Between a spindle's shaft and its vacuum chuck we need a hub that carries torque and vacuum. The chuck must come off for service. The motor peaks at 0.39 N m, and the chuck turns a 200 mm wafer of 55 g.

Take the shaft's top end as the datum:
- The shaft is 9.98 mm across, with a 3 mm vacuum bore. A flat, 4.5 mm from the axis and 5 mm long, is centred 4 mm down.
- The chuck's underside lies 2.5 mm up. It has a central 10 mm recess, 1.8 mm deep, an O-ring groove between diameters 28 and 31 mm, and three holes for M3 screws on a 20 mm circle, which reach 4.5 mm below it.
- A fixed bearing cap lies 12.5 mm down.

No air may leak into the vacuum path, which runs at 70 kPa below atmosphere. We need 60 a year for cleanroom tools.

The chuck's O-ring needs a flat face beyond 31 mm, so the hub is 35 mm across. It is 14 mm high and ends 1 mm above the bearing cap.

It is turned from 303 stainless, whose threads stand repeated removal of the chuck. The weight does little harm: 0.1 kg x 0.0175² / 2 = 1.5e-5 kg m², about 5% of the wafer's 0.055 x 0.1² / 2.

The 10 mm bore stops on the shaft's end, and that sets the chuck's height. There a recess 0.75 mm deep squeezes a 1 mm O-ring, so leaks along the bore and past the set screw stay outside the vacuum path. A 9.98 mm pilot, 1.5 mm high, centres the chuck.

One M4 x 10 set screw bears on the shaft's flat and ends 3 mm inside the rim, at the floor of a recess. It lies midway between two of the chuck's threads. In line with one, it would meet that thread's drilled hole, which is 7.5 mm deep.

CAD program (CadQuery, mm):

```python
"""Chuck hub. Z runs down the shaft, whose top end is at z = -86."""

from math import cos, radians, sin
import cadquery as cq


def polar(r, angle):
    return (r * cos(radians(angle)), r * sin(radians(angle)))


def circle_of(r, count, start):
    return [polar(r, start + 360 * k / count) for k in range(count)]


PITCH = {2.5: 0.45, 3: 0.5, 4: 0.7, 5: 0.8, 6: 1}
BEARING_BORE = 10
SLIP = 0.02  # a pilot is so much under its bore
PASSAGE_D = 3
SHAFT_TOP = -86
HUB_D = 35
HUB_TOP = -88.5
HUB_END = -74.5
HUB_SCREW_Z = -82
HUB_SCREW_ANGLE = 220
HUB_RECESS_D = 7
HUB_RECESS = 3
HUB_PILOT_D = 10
HUB_PILOT = 1.5
HUB_THREAD = 6
FACE_GROOVE = 0.75  # for O-rings of 1 cord
SHAFT_RING_D = 7.5
CHUCK_SCREWS = circle_of(10, 3, 40)


def turned(profile):
    """Revolves corners (radius, z) about the Z axis."""
    return cq.Workplane("XZ").polyline(profile).close().revolve(360, (0, 0, 0), (0, 1, 0))


def tap(d, depth):
    """A blind thread, with the tap drill's hole three pitches deeper."""
    core = d - PITCH[d]
    end = depth + 3 * PITCH[d]
    return turned([(0, 0), (d / 2, 0), (d / 2, depth), (core / 2, depth), (core / 2, end), (0, end + 0.3 * core)])


r, hole, pilot, top = HUB_D / 2, BEARING_BORE / 2, (HUB_PILOT_D - SLIP) / 2, HUB_TOP - HUB_PILOT

hub = turned([
    (PASSAGE_D / 2, top),
    (pilot - 0.3, top),
    (pilot, top + 0.3),
    (pilot, HUB_TOP),
    (r, HUB_TOP),
    (r, HUB_END - 0.5),
    (r - 0.5, HUB_END),
    (hole + 0.4, HUB_END),
    (hole, HUB_END - 0.4),
    (hole, SHAFT_TOP),
    (SHAFT_RING_D / 2, SHAFT_TOP),
    (SHAFT_RING_D / 2, SHAFT_TOP - FACE_GROOVE),
    (PASSAGE_D / 2, SHAFT_TOP - FACE_GROOVE),
])

screw_plane = cq.Plane(
    origin=(*polar(r, HUB_SCREW_ANGLE), HUB_SCREW_Z),
    xDir=(0, 0, 1),
    normal=(*polar(1, HUB_SCREW_ANGLE), 0),
)
hub = hub.copyWorkplane(cq.Workplane(screw_plane)).cboreHole(4, HUB_RECESS_D, HUB_RECESS, r)

thread = tap(3, HUB_THREAD)
for x, y in CHUCK_SCREWS:
    hub = hub.cut(thread.translate((x, y, HUB_TOP)))

result = hub
```
